Four loose uprights carry one loaded rack above another; we need 20,000 a year. Heights are from the seat an upright stands on, a flat crown with a 20 mm drain hole.

It drops into a socket of 64 mm bore and 250 mm depth, and one person pulls it out by hand all day: 6 kg at most, no tools. The deck is at 128 mm. Goods stand 900 mm above that and need another 100 mm to be lifted clear. The feet of the rack above are bells that come down 48 mm past the upright's top, and their seat is a flat 62 mm across.

The load is 11.4 kN. It may land on one edge while the upright leans through its play in the socket. Keep 1.5 on yield. They live in the rain.

Goods, lifting room and the bell add up to 128 + 900 + 100 + 48 = 1,176 mm, so I make the upright 1,200 mm long.

Plain round tube, 60 mm across, has 2 mm a side in the socket and 1 mm a side on the seat above. With a 2.5 mm S235 wall it takes 25 MPa in direct load. A load on the edge adds 11,400 x 28.75 / 6,230 = 53 MPa, and the lean of 4 mm in 250 adds 28 MPa at the socket's mouth: 106 MPa in all, 2.2 under yield.

It weighs 4.3 kg, about 4.5 kg once galvanized. A 4 mm wall would weigh 6.6 kg.

The ends are sawn square, because they are the seats, and brushed free of burrs for the hands and the socket. With no cap or pin the bore stays open, so zinc and rain run straight through and either end can go down.

CAD program (CadQuery, mm):

```python
"""Post."""

import cadquery as cq

POST_D, POST_WALL, POST_L = 60, 2.5, 1200
d = POST_D
wall = POST_WALL
length = POST_L

result = (
    cq.Workplane("XY")
    .circle(d / 2)
    .circle(d / 2 - wall)
    .extrude(length)
)
```
